A light electric cart has free-running front wheels, and each turns on a hub; with two a cart, 30,000 are needed a year. Take the wheel's mounting face as zero, outward positive. The wheel's disc is 5 mm thick with a 62.5 bore, held by nuts with 60° cones on four knurled 1/2-20 studs (12.7 mm) on a 101.6 circle.

The hub runs on a fixed axle in two sealed 6005 bearings (25 × 47 × 12), centred at −59.5 and +8.5, with a 56 mm spacer, 32 outside, between their inner rings. One nut clamps the inner rings. The wheel's middle plane lies at +2.5. It carries 1.1 kN standing and 3.2 kN in a bump, and in a bend 1 kN sideways at the ground, 228 mm below the axle. Water and mud get at it.

The side force is the hard case: 1 kN × 228 mm over a bearing spacing of 68 mm gives 3.4 kN, and with the standing load the outer bearing sees about 4.4 kN, within its static rating of 6.55. The hub only has to keep the two seats in line.

I forge it in C45 with its flange and rough bore, since turning a 128 mm flange down to a 62 mm barrel would waste most of the bar. It is then turned from both ends. The outer rings turn with the wheel, so their 47 mm seats are 0.012 tight. Between them the bore drops to 41, which leaves two shoulders 56 apart, matching the spacer so that the nut doesn't load the balls sideways.

The 62 mm barrel runs on 14.5 past the mounting face and guides the wheel on with 0.25 of play all round; the nuts' cones then centre it. The flange is 10 thick, with 12.65 holes that the studs' knurls bite into. The steel stays bright, and oil slows rust.

The part in CadQuery (millimetres):

```python
"""Front hub. z runs outward along the axle from the middle of the cart; the wheel's mounting face lies at z = 437.5."""

import cadquery as cq

FRONT_TRACK = 880
RIM_T = 2.5
STUD_PCD = 101.6
WHEEL_PILOT = 62
FIT = 0.012  # a bearing's rotating ring sits this tight
HUB_X, HUB_FLANGE, HUB_FLANGE_T = (372, 452), 128, 10

STUD_HOLE = 12.65
HUB_FACE = FRONT_TRACK / 2 - RIM_T
BEARING_SEAT, SEAT_DEPTH, HUB_BORE = 47 - FIT, 12, 41

flange = (
    cq.Workplane("XY", origin=(0, 0, HUB_FACE))
    .circle(HUB_FLANGE / 2)
    .extrude(-HUB_FLANGE_T)
)

hub = (
    cq.Workplane("XY", origin=(0, 0, HUB_X[0]))
    .circle(WHEEL_PILOT / 2)
    .extrude(HUB_X[1] - HUB_X[0])
    .faces("<Z or >Z")
    .edges()
    .chamfer(1)
    .union(flange)
)

# The bore, with a bearing seat at each end and its mouths chamfered
hub = (
    hub.faces(">Z")
    .workplane(origin=(0, 0, 0))
    .cboreHole(HUB_BORE, BEARING_SEAT, SEAT_DEPTH)
    .faces("<Z")
    .workplane(origin=(0, 0, 0))
    .hole(BEARING_SEAT, SEAT_DEPTH)
    .faces("<Z or >Z")
    .edges(cq.selectors.RadiusNthSelector(0))
    .chamfer(0.5)
)

# Stud holes through the flange
hub = (
    hub.copyWorkplane(cq.Workplane("XY", origin=(0, 0, HUB_FACE)))
    .polarArray(STUD_PCD / 2, 45, 360, 4)
    .hole(STUD_HOLE, HUB_FLANGE_T)
)

result = hub
```
